Where finished pipe leaves a roll former, a straightening head slides up and down between two posts, and this part joins the tops of the posts and carries the head. Taking the middle between the posts as datum, each post's top is 30 mm wide and 40 mm deep with an M10 thread, 25 mm deep, at 134 mm to either side, and the head hangs in the middle on an M12 rod that is set in height and locked by a nut above and a thin nut below. The head weighs about 14 kg and the pipe may push it up or down with an estimated 300 N, so allow 440 N; nothing limits the room above, and 20 are needed a year.

Pipe straightness depends on the head staying where it was set, so stiffness matters more than strength here. A length of bright S235 flat bar, 40 × 35 mm, is enough, and its 40 mm matches the depth of the posts. It is sawn to 416 mm, drilled and painted.

The load acts midway between screws 268 mm apart: 440 × 268 / 4 = 29.5 N m. At the rod's 13.5 mm hole the section modulus is 26.5 × 35² / 6 = 5,400 mm³, so the stress is about 5 MPa. The bar bends by less than 0.01 mm.

The rod's hole is plain. The two nuts clamp the bar between them, and turning them sets the height. At the posts, 11 mm holes are counterbored 11 mm deep, which sinks the screw heads and leaves 24 mm of steel beneath them.

The model, in CadQuery:

```python
"""Exit bar."""

import cadquery as cq

EXIT_T = 40
EXIT_POST_X = 130
EXIT_BAR_W = 416
EXIT_BAR_H = 35
EXIT_GROOVE = 8
EXIT_SCREW_X = EXIT_POST_X + EXIT_GROOVE / 2
CLEAR = {3: 3.4, 4: 4.5, 5: 5.5, 6: 6.6, 8: 9, 10: 11, 12: 13.5, 16: 17.5}
SUNK_M10 = (18, 11)  # counterbore

result = (
    cq.Workplane("XY")
    .box(EXIT_BAR_W, EXIT_T, EXIT_BAR_H, centered=(True, True, False))
    .faces(">Z")
    .workplane(origin=(0, 0, EXIT_BAR_H))
    .hole(CLEAR[12])
    .pushPoints([(s * EXIT_SCREW_X, 0) for s in (-1, 1)])
    .cboreHole(CLEAR[10], *SUNK_M10)
)
```
